A folding wrench head needs a pawl that locks its hinge. Take the hinge axis as datum and measure back toward the handle.

The head's tongue is a 12 mm round with V notches every 22.5 degrees. Their roots lie at 5.1 mm radius, 0.3 mm wide, with flanks 40 degrees from the radius. Notches lie 11.25 degrees above and below the centre line in each locked position.

The pawl slides in a pocket 12.2 mm along the hinge by 7.1 mm high, with 2.6 mm corners and its floor at 12.3 mm. A 4.9 mm button crosses the pocket at 11 mm. Its flat wedge face, 3.7 mm wide, lies 1.6 mm ahead of the button's axis at 7 degrees. It runs from 0.25 mm one side of the centre line to 2.2 mm the other. Pressing the button 2.6 mm opens 1.05 mm behind the pawl.

The joint must hold 37.5 N m. Oiled, unsealed; 50,000 pieces yearly.

At about 5.6 mm radius, 37.5 N m becomes 6.7 kN. Two teeth share it, each 12 mm long and about 1.8 mm thick at the tongue's rim. Their shear is 6,700/43 = 155 MPa.

The 40 degree flanks also push the pawl back with up to 5.6 kN. A nose 2.5 mm wide, cut to the same 7 degrees, passes this straight to the button's wedge. They overlap by 1.5 × 3.7 mm, so the pressure is about 1,000 MPa without friction. That calls for hard steel and a load test.

Two thin lips reach back above and below the button and guide the pawl in its pocket. The teeth stand 0.8 mm into the tongue, and the pawl can draw back 0.95 mm, so they clear.

Teeth, nose and lips all face along one direction, so the part is metal injection moulded in 42CrMo4 with one pull, then hardened and blackened.

The model, in CadQuery:

```python
"""Hinge pawl."""

from math import radians, tan
import cadquery as cq

TONGUE_T = 12
FOLD_STEP = 22.5
NOTCH_R = 5.1
NOTCH_W = 0.3
NOTCH_FLANK = 40
BUTTON_X = -11
BUTTON_BORE = 5
WEDGE_X = 1.6
WEDGE_ANGLE = 7
PAWL_W, PAWL_H, PAWL_R, PAWL_FRONT, PAWL_REAR, PAWL_NOSE, PAWL_LIFT = 12, 7, 2.6, -6.6, -11.2, 2.5, 0.95
PAWL_FLOOR = PAWL_REAR - PAWL_LIFT - 0.15


def vee(tip):
    """A notch of the tongue, or the tooth that fills it, along x from the hinge axis and out from the radius tip."""
    rim = TONGUE_T / 2 + 2
    near, far = (NOTCH_W / 2 + (r - NOTCH_R) * tan(radians(NOTCH_FLANK)) for r in (tip, rim))
    return [(tip, -near), (rim, -far), (rim, far), (tip, near)]


def wedge(y):
    """A point of the wedge, from the button's axis."""
    return (WEDGE_X + y * tan(radians(WEDGE_ANGLE)), y)


# Two teeth, and two lips that straddle the button
pawl = (
    cq.Workplane("XZ")
    .moveTo((PAWL_FRONT + PAWL_REAR) / 2, 0)
    .rect(PAWL_FRONT - PAWL_REAR, PAWL_H + 1)
    .extrude(PAWL_W, both=True)
)
pawl = pawl.union(cq.Workplane("XZ").moveTo(PAWL_FRONT, 0).rect(0.8, 2).extrude(PAWL_W, both=True))
tooth = cq.Workplane("XZ").polyline(vee(NOTCH_R + 0.1)).close().extrude(PAWL_W, both=True)
for angle in (180 - FOLD_STEP / 2, 180 + FOLD_STEP / 2):
    pawl = pawl.union(tooth.rotate((0, 0, 0), (0, 1, 0), angle))
pawl = pawl.cut(
    cq.Workplane("XZ")
    .center(BUTTON_X + PAWL_LIFT + BUTTON_BORE / 2 + 0.1 - 3 * BUTTON_BORE / 2, 0)
    .slot2D(3 * BUTTON_BORE, BUTTON_BORE + 0.1)
    .extrude(PAWL_W + 1, both=True)
)

# The nose that bears on the wedge
nose = (
    cq.Workplane("XY", origin=(BUTTON_X, 0, 0))
    .polyline([
        wedge(-PAWL_NOSE / 2),
        (PAWL_FRONT - BUTTON_X, -PAWL_NOSE / 2),
        (PAWL_FRONT - BUTTON_X, PAWL_NOSE / 2),
        wedge(PAWL_NOSE / 2),
    ])
    .close()
    .extrude(PAWL_H / 2 - 0.5, both=True)
)
envelope = cq.Workplane("YZ").rect(PAWL_W, PAWL_H).extrude(PAWL_FLOOR).edges("|X").fillet(PAWL_R)

result = pawl.union(nose).intersect(envelope).clean()
```
